A robotic mower needs an emergency stop on its top that a palm finds at once, in sun and rain; 2,000 are made a year. Measured from the floor of a round well 50 mm across, its shaft slides in a sleeve that reaches 10 mm down, with a bore of 8.5 mm at the top and 8.35 at the bottom, past an 8 × 1.5 O-ring at the top of the sleeve. A spring 12 mm across stands on a 1.6 mm washer and needs 17.9 mm of height; a push-on washer for an 8 mm shaft holds the button under the sleeve, a 5 × 5 mm magnet must end 25 mm below the floor, and the button must travel 5 mm, then take a 200 N slap.

The slap must not reach the spring or the magnet, so the cap itself is the stop. It is 42 mm across, which suits a palm and leaves about 4 mm to the well. Its skirt ends 5 mm above the floor and lands there after the travel. The rim is 2 mm thick, so 200 N on about 250 mm² is only 0.8 MPa.

Cap and shaft are one injection moulding in ASA, which keeps its red colour in sunlight. The cap's top is 2.5 mm thick, and its underside lies 19.5 mm above the floor: washer plus spring.

The shaft is 7.7 mm at its tip and widens by half a degree a side for release. It is about 8 mm where the washer grips, and still clears the sleeve when pressed. A tapered core, 4.2 mm at its wide end, keeps the shaft from sinking, and a 5.1 mm seat in the tip takes the magnet with glue.

CAD program (CadQuery, mm):

```python
"""Stop button. Origin on top of the cap."""

import math
import cadquery as cq

THIN = 2.5
CORE_DRAFT = 0.5


def tan(angle):
    return math.tan(math.radians(angle))


STOP_D = 42
STOP_TOP = 286
STOP_TRAVEL = 5
WELL_FLOOR = 264
STOP_STEM = 8
STOP_END = 239
STOP_MAGNET = (5, 5)


def post(z0, z1, d, draft):
    """A round post or hole that is d across at its start and narrows along its way."""
    length = z1 - z0
    return cq.Solid.makeCone(d / 2, d / 2 - length * tan(draft), length, cq.Vector(0, 0, z0))


r, skirt, stem = STOP_D / 2, WELL_FLOOR + STOP_TRAVEL - STOP_TOP, STOP_END - STOP_TOP
button = (
    cq.Workplane("XZ")
    .polyline([(0, 0), (0, -THIN), (r - 2.5, -THIN), (r - 2, skirt), (r, skirt), (r - 0.5, 0)])
    .close()
    .revolve(360, (0, 0, 0), (0, 1, 0))
    .faces(">Z")
    .edges()
    .fillet(2.5)
)
button = button.union(cq.Workplane(obj=post(stem, -1, STOP_STEM - 0.3, -CORE_DRAFT)))

# core and magnet's seat
button = button.cut(cq.Workplane(obj=post(stem, -THIN, 4.2, CORE_DRAFT)))
button = button.cut(
    cq.Workplane("XY", origin=(0, 0, stem)).circle((STOP_MAGNET[0] + 0.1) / 2).extrude(STOP_MAGNET[1])
)

result = button
```
